- Skirt along the front of a stone table, hiding the gap between the stone and its stand.
- Datum: the stone's top left front corner. x runs right, y back, z up.
- The stone's front is at y = 0. It floats on rubber and sinks up to about 3.5 mm under load, so nothing may touch it.
- The stand's front is at y = -10, its top at z = -212. M5 threads at x = 237.5, 587.5 and 937.5, z = -229.
- A panel below starts at z = -240.
- On the left it is joined to a side skirt of the same section, on the vertical 45° plane through the datum.
- On the right a fixed housing starts at x = 1015.
- It may stand out 180 mm at most. People lean on it.
- 250 a year.

Nothing may touch the floating stone, so the skirt hangs from the stand alone. Its top edge stays almost 8 mm in front of the stone and 6 mm below its top, more than the stone sinks.

At 250 a year I cut it by laser from 2 mm DC01 and bend it twice. From the top edge the sheet slopes outward to a nose 144 mm from the stone, rounded to R14 for people who lean on it, and then runs back under to the stand. The folded nose also stiffens the long edge. A 24 mm hem lies flat on the stand, takes the three M5 screws from outside, and ends 2 mm above the panel.

The left end is mitred. Its cut edge stays square to the sheet, which leaves a vee for the weld to the side skirt. The right end stops 2 mm short of the housing. The other cut edges are rounded to 0.3 mm for hands and for the coating.

CAD program (build123d, mm):

```python
"""Front apron."""

import math
from functools import cache
from build123d import *

TABLE_H = 850
TABLE_L = 1346
BASE_X, BASE_Y, BASE_Z = (-10, 1185), (-10, TABLE_L + 10), (20, 638)
TUBE = 80
END_HOLES, SIDE_HOLES = (-350, 0, 350), (-500, 0, 500)
PANEL_GAP = 2
PANEL_Z = (25, 610)
APRON_T, APRON_GAP, APRON_OUT, APRON_TOP, APRON_NOSE, APRON_R = 2, 8, 155, -6, -30, 14
APRON_HEM, APRON_SCREW_Z = (PANEL_Z[1] + PANEL_GAP, BASE_Z[1] - 2), BASE_Z[1] - 17  # the band that lies on the stand
HOUSING_X = (1015, 1430)
BEND_R = 2
EDGE_BREAK = 0.3  # large pieces of sheet and tube are brushed to this radius, for the hand and so that the powder covers their edges
PITCH = {3: 0.5, 4: 0.7, 5: 0.8, 6: 1, 8: 1.25, 10: 1.5, 12: 1.75, 16: 2}
CLEARANCE = {3: 3.4, 4: 4.5, 5: 5.5, 6: 6.6, 8: 9, 10: 11, 12: 13.5}
COUNTERBORE = {3: 6.5, 4: 8.5, 5: 9.5, 6: 11, 8: 14.5, 10: 17.5, 12: 20}
CAP_HEAD = {3: (5.5, 2.5), 4: (7, 3), 5: (8.5, 4), 6: (10, 5), 8: (13, 6), 10: (16, 8), 12: (18, 10)}  # ISO 4762: head, key
HIGH = (Align.CENTER, Align.CENTER, Align.MAX)
UP = (0, 0, 1)
LEFT = (-1, 0, 0)
FRONT = (0, -1, 0)


def middle(pair):
    return sum(pair) / 2


def span(pair):
    return pair[1] - pair[0]


def facing(point, way=UP, across=None):
    """A place whose z axis points that way."""
    return Plane(point, x_dir=across, z_dir=way).location


def post(d, z, mode=Mode.ADD):
    """A round bar on the z axis between two heights."""
    with Locations((0, 0, middle(z))):
        Cylinder(d / 2, abs(span(z)), mode=mode)


def holes(places, d, depth, start=0):
    """Holes that run down each place's z axis, from start below it."""
    with Locations(*places):
        post(d, (-start - depth, -start), Mode.SUBTRACT)


def blind_threads(places, d, depth, start=0):
    """Tapped holes, with the core drilled on for the tap's lead."""
    holes(places, d, depth, start)
    holes(places, round(d - PITCH[d], 1), depth + 2 * PITCH[d], start)


def cones(places, d, mode=Mode.SUBTRACT):
    """90 degree countersinks, d across at each place."""
    with Locations(*places):
        Cone(0, d / 2, d / 2, align=HIGH, mode=mode)


def thread(place, d, start, end, pitch=None, male=False):
    """A thread between two heights on a place's z axis."""
    ends = [[round(v, 3) for v in (place * Pos(0, 0, z)).position] for z in (start, end)]
    return {"male": male, "d": d, "pitch": pitch or PITCH[d], "from": ends[0], "to": ends[1]}


def beside(points, t):
    """The line that runs t to the left of another."""
    line = [Vector(p) for p in points]
    lefts = [Vector(UP).cross(b - a).normalized() for a, b in zip(line, line[1:])]
    return [p + (a + b) * (t / (1 + a.dot(b))) for p, a, b in zip(line, lefts[:1] + lefts, lefts + lefts[-1:])]


def outline(points, radius=0):
    """A closed figure; radius rounds every corner, or is a list with one for each."""
    radii = radius if isinstance(radius, (list, tuple)) else [radius] * len(points)
    with BuildSketch() as figure:
        Polygon(*points, align=None)
        for point, r in zip(points, radii):
            if r:
                fillet(figure.vertices().sort_by_distance(point)[0], r)
    return figure.sketch


def along_z(section, z, mode=Mode.ADD):
    """Extrudes a plan between two heights."""
    extrude(Plane.XY.offset(z[0]) * section, amount=span(z), dir=UP, mode=mode)


def spin(points, mode=Mode.ADD):
    """Revolves a half section, given as radius and height, about z."""
    revolve(Plane.XZ * outline(points), axis=Axis.Z, mode=mode)


def creased(solid, edge):
    at = edge @ 0.5
    normals = [face.normal_at(at) for face in solid.faces() if any(edge.is_same(other) for other in face.edges())]
    return normals[0].get_angle(normals[-1]) > 2


def break_edges(sheet, t, radius, but=lambda at: False):
    """Rounds the cut edges on both faces of sheet t thick, but for those that are picked out; with radius 0 they stay as they come from the laser."""
    if radius:
        fillet([edge for edge in sheet.edges() if abs(edge.length - t) > 0.1 and creased(sheet, edge) and not but(edge @ 0.5)], radius)


def hexagon(flats, z, mode=Mode.ADD):
    with BuildSketch() as figure:
        RegularPolygon(flats / 2, 6, major_radius=False)
    along_z(figure.sketch, z, mode)


class Screws:
    """Like screws: places point toward the heads, grip is what they clamp, and frames are where the pattern stands."""

    def __init__(self, standard, grip, places, *frames):
        self.standard, self.grip, self.places, self.frames = standard, grip, places, frames or (Pos(),)
        self.d, self.length = (float(v) for v in standard.split()[1].lstrip("M").split("x"))
        self.depth = self.length - grip + math.ceil(1.5 * PITCH.get(self.d, 1))

    def clearance(self, sunk=0):
        holes(self.places, CLEARANCE[round(self.d)], self.grip + 1, -0.5)
        if sunk:
            holes(self.places, COUNTERBORE[round(self.d)], sunk, -sunk)
        if self.standard.startswith("ISO10642"):
            cones(self.places, 2.24 * self.d)

    def tapped(self, through=0):
        if through:
            holes(self.places, self.d, through + 1, self.grip - 0.5)
        else:
            blind_threads(self.places, self.d, self.depth, self.grip)

    def through(self, sheet):
        """Clearance in the sheet that the nuts bear on."""
        holes(self.places, CLEARANCE[round(self.d)], sheet + 1, self.grip - 0.5)

    def nuts(self, sheet):
        return [place * Pos(0, 0, -self.grip - sheet) * OVER for place in self.everywhere()]

    def threads(self, depth=0):
        """The threads that these screws take in a bought part."""
        return [thread(place, self.d, -self.grip, -self.grip - (depth or self.depth)) for place in self.places]

    def inserts(self):
        holes(self.places, self.d, self.depth, self.grip)

    def part(self, keep):
        return Screws(self.standard, self.grip, [place for place in self.places if keep(place.position)])

    def moved(self, place):
        return Screws(self.standard, self.grip, [place * p for p in self.places])

    def seen_from(self, place):
        return self.moved(place.inverse())

    def everywhere(self):
        return [frame * place for frame in self.frames for place in self.places]

    def copies(self):
        return [place * make_screw(self.standard) for place in self.everywhere()]


FLOOR = Pos()
TABLE = Pos(0, 0, TABLE_H)
HALF_TURN, OVER = Rot(0, 0, 180), Rot(0, 180, 0)
BASE = Pos(middle(BASE_X), middle(BASE_Y), 0)
ENDS = [BASE * turn * Pos(0, -span(BASE_Y) / 2, 0) for turn in (FLOOR, HALF_TURN)]
SIDES = [BASE * turn * Pos(-span(BASE_X) / 2, 0, 0) for turn in (FLOOR, HALF_TURN)]
APRON_SCREWS = Screws("ISO7380 M5x10", APRON_T, [TABLE.inverse() * end * facing((x, -APRON_T, APRON_SCREW_Z), FRONT) for end in ENDS for x in END_HOLES]
                      + [TABLE.inverse() * SIDES[0] * facing((-APRON_T, y, APRON_SCREW_Z), LEFT) for y in SIDE_HOLES], TABLE)


def apron(length, mitred):
    """One side of the apron along x, standing out toward -y, with a hem that is screwed to the stand from outside. Its cut edges are square to the sheet, so a mitre leaves a vee for the weld."""
    hem = [(BASE_Y[0] - APRON_T, z - TABLE_H) for z in APRON_HEM[::-1]]
    with BuildLine() as inside:
        FilletPolyline(*beside([(-APRON_GAP, APRON_TOP), (-APRON_OUT, APRON_NOSE), *hem], APRON_T), radius=[APRON_R - APRON_T, BEND_R + APRON_T])
    with BuildPart() as p:
        for edge in (Plane.YZ.offset(-2 * APRON_OUT) * inside.wire()).edges():
            face = Face.extrude(edge, (length + 4 * APRON_OUT, 0, 0))
            for x, s, mitre in zip((0, length), (1, -1), mitred):
                face = face.split(Plane((x, 0, 0), z_dir=(s, -mitre, 0))).face()
            add(Solid.thicken(face, math.copysign(APRON_T, -face.normal_at().Y)))
    return p.part


def on_mitre(at):
    """The root of a weld, where two sides of the apron meet."""
    return abs(at.X - min(at.Y, TABLE_L - at.Y)) < 0.01


@cache
def make_screw(standard):
    kind, size = standard.split()
    d, length = (float(v) for v in size.lstrip("M").split("x"))
    with BuildPart() as p:
        post(d, (-length, 0))
        if kind == "ISO4762":
            post(CAP_HEAD[d][0], (0, d))
            hexagon(CAP_HEAD[d][1], (d / 2, d), Mode.SUBTRACT)
        elif kind == "ISO7380":
            r = min(0.95 * d, 7)
            spin([(0, 0), (r, 0), (r, 0.08 * d), (0.85 * r, 0.25 * d), (0.42 * r, 0.55 * d), (0, 0.55 * d)])
            hexagon(0.6 * d, (0.2 * d, d), Mode.SUBTRACT)
        elif kind == "ISO10642":
            cones([Pos()], 2.24 * d, Mode.ADD)
            hexagon(0.6 * d, (-0.4 * d, 0), Mode.SUBTRACT)
        elif kind == "ISO4026":
            hexagon(d / 2, (-0.4 * d, 0), Mode.SUBTRACT)
        elif kind == "ISO4017":
            hexagon(1.5 * d, (0, 0.625 * d))
        else:
            spin([(0, 0), (2.75, 0), (2.75, 1.3), (1.8, 2.4), (0, 2.4)])
    return p.part


edge = EDGE_BREAK

with BuildPart() as p:
    add(apron(HOUSING_X[0] - 2, (True, False)))
    break_edges(p.part, APRON_T, edge, but=on_mitre)
    APRON_SCREWS.part(lambda at: at.Y < TUBE).clearance()

result = p.part
```
